Internal frame of an artificial hand, carrying everything between wrist and knuckles. Origin: centre of the wrist plate's face; x to the palm, y to the little finger, z to the fingers (mm).

- Wrist: M4 screws at x -1, y ±10.5; a central M9 socket stands 5 high.
- Finger housings, 14 wide (in front of x -4, 17.6 from z 81 up on the outer two and from z 84.5 up on the inner), 13 mm motors below: seats x -6.5 at y ±30.75, M2.5 at z 81, 87.5; seats x -8 at y ±10.25, M2.5 at z 84.5, 91.
- Thumb bracket, seat x -6.5: M3 at (y, z) (-22.1, 15), (-5.5, 18.4); 2 mm dowels at (-15.8, 19.9), (-14.6, 12.2). Above it the thumb's flange, 22.6 across, turns with the thumb's root on it, from 4.5 below to 6 above (x, y, z) (2, -21, 27); the axis leans 9° to -y.
- Palm shell, x 3.5: M2.5 at (±20.5, 67.8), (0, 31).
- Back cover, x -11: M2.5 at (±20.5, 86), (±5.5, 12.6).
- Circuit board, x -11: M2 at (13.2, 26.5), (-11, 26.5), (±11, 62.5).
- Leads through the frame to the board: the wrist's, 2.5 mm, at (0, 13); the ring finger's motor lead, 1.5 mm, at (12, 34); the thumb's and the middle finger's, also 1.5 mm, at (-23.5, 34) and (-23.5, 39).
- Load: 441 N along z, at x 25.
- 200 a year.

The load acts well in front of the frame, so bending governs. I mill it from 7075-T6: a 2.5 mm plate behind the motors, with 6.3 mm ribs in the gaps between the 14 mm housings.

Where the motors are thickest, the ribs are cut down to 7 mm over the plate's back. That is the weakest section: 13.8 N m on about 535 mm⁴ gives 110 MPa, against a yield near 500. Toward the wrist the ribs rise to 12.5 mm and run into a foot, 6 mm high and 29 mm wide, that takes the M4 threads.

The inner housings sit 1.5 mm further back, so the plate steps back behind them and stays 3 mm thick under their countersunk screws. The thumb bracket's ear is 4.5 mm thick. A hollow in the foot clears the wrist socket. The window above the foot passes the wrist lead, and the long one the ring finger's motor lead. The notch above the thumb bracket clears the thumb's flange and passes the thumb's and the middle finger's leads, so the plate can't be widened there. The other windows and the rib pockets take out metal away from the screws.

The model, in CadQuery:

```python
"""Chassis. A ribbed plate behind the motors, with a seat for each knuckle housing, a thick ear for the thumb's bracket and a foot on the wrist. The wrist plate's face lies at z = 11 here."""

import math
import cadquery as cq

PIN = 2  # hardened stainless ISO 8734 dowels of the thumb's bracket
SLIP = 0.01
PITCH = {1.6: 0.35, 2: 0.4, 2.5: 0.45, 3: 0.5, 4: 0.7, 9: 0.5}
CLEAR = {1.6: 1.8, 2: 2.2, 2.5: 2.7, 3: 3.4, 4: 4.5, 5: 5.3}
SUNK_HEAD = 2.24  # ISO 10642, times the thread
FINGER_PITCH = 20.5
OUTER_KNUCKLE, INNER_KNUCKLE = (3.5, 115), (2, 118.5)
KNUCKLES = [(x, (k - 1.5) * FINGER_PITCH, z) for k, (x, z) in enumerate((OUTER_KNUCKLE, INNER_KNUCKLE, INNER_KNUCKLE, OUTER_KNUCKLE))]
BARREL_HALF = 7
HOUSING_BACK = -10
FLANK_STEP = (4.4, -15.7)
FLANK_SHAPE = [(-12, -4.3), (-7.2, -8.8, 4), (-6.1, -12, 6), (-5.3, -23), (FLANK_STEP[0], -22.6), (*FLANK_STEP, 1.1), (12, FLANK_STEP[1]), (12, 9), (-12, 9)]  # side of a finger housing's wide part; the tall ribs stop 0.3 below it
MODULE_SCREWS = (-16.5, -23)
WRIST_TOP = 11
WRIST_SCREWS, WRIST_TAPPED = [(-1, -10.5), (-1, 10.5)], 7.5
SOCKET_THREAD = 9
CHASSIS_BACK, CHASSIS_PAD, RIB_FRONT, MID_RIB_FRONT, LOW_RIB_FRONT, FOOT_FRONT, FOOT_TOP, FOOT_HALF = -9, -11, 3.5, -2, -4, 7.5, 17, 14.5
OUTER_SEAT, INNER_SEAT = OUTER_KNUCKLE[0] + HOUSING_BACK, INNER_KNUCKLE[0] + HOUSING_BACK
RIB_HALF = FINGER_PITCH / 2 - BARREL_HALF - 0.1
SHELL_SCREWS = [(-FINGER_PITCH, 78.8), (FINGER_PITCH, 78.8), (0, 42)]
COVER_SCREWS = [(-FINGER_PITCH, 97), (FINGER_PITCH, 97), (-5.5, 23.6), (5.5, 23.6)]
COVER_TAPPED = 8
BOARD_SIZE = (38, 44)
BOARD_WING = 12
BOARD_Z = 55
BOARD_HOLES = [(-13.2, -17.5), (11, -17.5), (-11, 18.5), (11, 18.5)]
SWIVEL_AT = (2, -21, 38)
SWIVEL_LEAN = 9
BRACKET_SCREWS = [(-3, -11.65), (14, -10.9)]
BRACKET_DOWELS = [(4, -7.8), (4, -15.6)]


def outline(corners, x0, x1):
    """A polygon of corners (y, z) or (y, z, radius), extruded from x0 to x1."""
    work = cq.Workplane("YZ", origin=(x0, 0, 0))
    points = [cq.Vector(*c[:2]) for c in corners]
    for k, (p, corner) in enumerate(zip(points, corners)):
        start = end = middle = p
        radius = corner[2] if len(corner) > 2 else 0
        if radius:
            back = (points[k - 1] - p).normalized()
            on = (points[(k + 1) % len(points)] - p).normalized()
            half = back.getAngle(on) / 2
            leg = radius / math.tan(half)
            start, end = p + back * leg, p + on * leg
            middle = p + (back + on).normalized() * (radius / math.sin(half) - radius)
        work = work.lineTo(start.x, start.y) if k else work.moveTo(start.x, start.y)
        if radius:
            work = work.threePointArc((middle.x, middle.y), (end.x, end.y))
    return work.close().extrude(x1 - x0)


def belt(a, b, x0, x1):
    """The outline drawn taut round two circles (y, z, radius), extruded from x0 to x1."""
    along = math.atan2(b[1] - a[1], b[0] - a[0])
    spread = math.acos((a[2] - b[2]) / math.dist(a[:2], b[:2]))

    def rim(circle, angle):
        y, z, radius = circle
        return y + radius * math.cos(angle), z + radius * math.sin(angle)

    return (
        cq.Workplane("YZ", origin=(x0, 0, 0))
        .moveTo(*rim(a, along + spread))
        .threePointArc(rim(a, along + math.pi), rim(a, along - spread))
        .lineTo(*rim(b, along - spread))
        .threePointArc(rim(b, along), rim(b, along + spread))
        .close()
        .extrude(x1 - x0)
    )


def oblong(y0, y1, z0, z1, x0, x1, radius=0):
    return outline([(y0, z0, radius), (y1, z0, radius), (y1, z1, radius), (y0, z1, radius)], x0, x1)


def from_back(body, x, points):
    """Points (y, z) at x, to drill forward from."""
    return body.copyWorkplane(cq.Workplane("ZY", origin=(x, 0, 0))).pushPoints([(z, y) for y, z in points])


def from_below(body, z, points):
    """Points (x, y) at z, to drill upward from."""
    return body.copyWorkplane(cq.Workplane("YX", origin=(0, 0, z))).pushPoints([(y, x) for x, y in points])


def tapped(body, start, at, points, size, depth):
    """Tapped holes, drilled three pitches deeper."""
    body = start(body, at, points).hole(size, depth)
    return start(body, at, points).hole(size - PITCH[size], depth + 3 * PITCH[size])


def sunk(body, x, points, size, depth):
    return from_back(body, x, points).cskHole(CLEAR[size], SUNK_HEAD * size, 90, depth)


def swivel_point(y, z):
    """A point of the swivel bracket's back, as (y, z) on the chassis."""
    lean = math.radians(SWIVEL_LEAN)
    return (SWIVEL_AT[1] + y * math.cos(lean) - z * math.sin(lean),
            SWIVEL_AT[2] + y * math.sin(lean) + z * math.cos(lean))


def board_point(x, y):
    """A point of the board, as (y, z) on chassis and cover."""
    return -x, BOARD_Z + y


MODULE_SCREW_SEATS = [(CHASSIS_PAD if x == INNER_KNUCKLE[0] else CHASSIS_BACK, y, z + dz) for x, y, z in KNUCKLES for dz in MODULE_SCREWS]
BOARD_SCREWS = [board_point(*at) for at in BOARD_HOLES]
CHASSIS_SHAPE = [(-FOOT_HALF, WRIST_TOP), (FOOT_HALF, WRIST_TOP), (FOOT_HALF, 21, 4), (24, 42, 10), (24, 82, 4), (34.3, 86, 2), (34.3, 102, 2), (24, 102, 3.2), (21, 104.8, 2), (-21, 104.8, 2), (-24, 102, 3.2), (-34.3, 102, 2),
                 (-34.3, 86, 2), (-24, 82, 4), (-24, 74, 2), (-13.7, 66, 4), (-13.7, 42), (-12.6, 33.7, 1.6), (-26.5, 31.5, 3), (-26, 23.2, 3.5), (-FOOT_HALF, 19.5, 3.2)]
CHASSIS_WINDOWS = [((10.25, 44.5), (10.25, 64), 7), ((0, 21), (0, 24), 6.6), *[((y, 81.3), (y, 85), 7) for y in (-10.25, 10.25)]]
RIB_POCKETS = [[(15.6, 30, 1.9), (20.4, 42, 1.8)], [(7.4, 30.3, 1.7), (1.5, 36, 1.7)], *[[(y, 84, 1.8), (y, 88.5, 1.8)] for y in (-FINGER_PITCH, FINGER_PITCH)]]
BRACKET_PAD = [(-30, 15), (-3, 15), (-3, 26.2, 1.6), (-1.3, 27.5, 1.6), (-1.3, 33.2, 2), (-30, 33.2)]
PLATEAU_FROM = BOARD_Z + BOARD_SIZE[1] / 2 + BOARD_WING + 1

rib, shoulder = RIB_HALF, FLANK_SHAPE[3][1] - 0.3
outer_top, inner_top = OUTER_KNUCKLE[1] + shoulder, INNER_KNUCKLE[1] + shoulder
socket = SOCKET_THREAD / 2 + 0.25
RIBS = [(-rib, inner_top), (-rib, 37, 6), (7.5, 26.8, 3.2), (7.5, FOOT_TOP, 3.2), (2, FOOT_TOP), (2, WRIST_TOP), (FOOT_HALF, WRIST_TOP), (FOOT_HALF, 21, 4), (FINGER_PITCH + rib, 42, 10), (FINGER_PITCH + rib, outer_top), (FINGER_PITCH - rib, outer_top),
        (FINGER_PITCH - rib, 42, 6), (11.8, 29, 3.2), (rib, 38, 6), (rib, inner_top)]

chassis = (
    outline(CHASSIS_SHAPE, CHASSIS_BACK, OUTER_SEAT)
    .union(oblong(-24, 24, PLATEAU_FROM, 110, CHASSIS_PAD, CHASSIS_BACK, 2))
    .union(outline(BRACKET_PAD, CHASSIS_PAD, CHASSIS_BACK))
)
for y, z in (*BOARD_SCREWS, COVER_SCREWS[3]):
    chassis = chassis.union(cq.Workplane("YZ", origin=(CHASSIS_PAD, y, z)).circle(5 / 2).extrude(CHASSIS_BACK - CHASSIS_PAD))
for y in (-FINGER_PITCH, 0, FINGER_PITCH):
    chassis = chassis.union(oblong(y - rib, y + rib, 85, 102, OUTER_SEAT, LOW_RIB_FRONT))
chassis = (
    chassis
    .union(oblong(-FINGER_PITCH - rib, rib - FINGER_PITCH, 75.5, outer_top, OUTER_SEAT, RIB_FRONT, 1))
    .union(outline(RIBS, OUTER_SEAT, RIB_FRONT))
    .union(oblong(-FOOT_HALF, FOOT_HALF, WRIST_TOP, FOOT_TOP, OUTER_SEAT, FOOT_FRONT))
    .intersect(outline(CHASSIS_SHAPE, CHASSIS_PAD, FOOT_FRONT))
    .cut(oblong(-30, 30, 47, 75.5, MID_RIB_FRONT, FOOT_FRONT))
    .cut(oblong(-10, 10, 75, 100, MID_RIB_FRONT, FOOT_FRONT))
)
for _, y, z in KNUCKLES[1:3]:
    chassis = chassis.cut(oblong(y - FINGER_PITCH / 2 + rib, y + FINGER_PITCH / 2 - rib, PLATEAU_FROM - 5, 112, INNER_SEAT, OUTER_SEAT, 3.2))
for a, b, width in CHASSIS_WINDOWS:
    chassis = chassis.cut(belt((*a, width / 2), (*b, width / 2), CHASSIS_PAD, OUTER_SEAT))
for a, b in RIB_POCKETS:
    chassis = chassis.cut(belt(a, b, OUTER_SEAT, RIB_FRONT))

for x, y, z in MODULE_SCREW_SEATS:
    chassis = sunk(chassis, x, [(y, z)], 2.5, 3)
chassis = sunk(chassis, CHASSIS_BACK, SHELL_SCREWS, 2.5, RIB_FRONT - CHASSIS_BACK)
chassis = sunk(chassis, CHASSIS_PAD, [swivel_point(*at) for at in BRACKET_SCREWS], 3, OUTER_SEAT - CHASSIS_PAD)
chassis = from_back(chassis, CHASSIS_PAD, [swivel_point(*at) for at in BRACKET_DOWELS]).hole(PIN + SLIP, OUTER_SEAT - CHASSIS_PAD)
chassis = tapped(chassis, from_back, CHASSIS_PAD, COVER_SCREWS, 2.5, COVER_TAPPED)
chassis = from_back(chassis, CHASSIS_PAD, BOARD_SCREWS).hole(2, OUTER_SEAT - CHASSIS_PAD)
chassis = chassis.cut(
    cq.Workplane("XZ")
    .polyline([(0, WRIST_TOP), (socket, WRIST_TOP), (socket, FOOT_TOP + 0.3), (0, FOOT_TOP + 0.3 + 0.6 * socket)])
    .close()
    .revolve(360, (0, 0, 0), (0, 1, 0))
)
chassis = tapped(chassis, from_below, WRIST_TOP, WRIST_SCREWS, 4, WRIST_TAPPED)

result = chassis
```
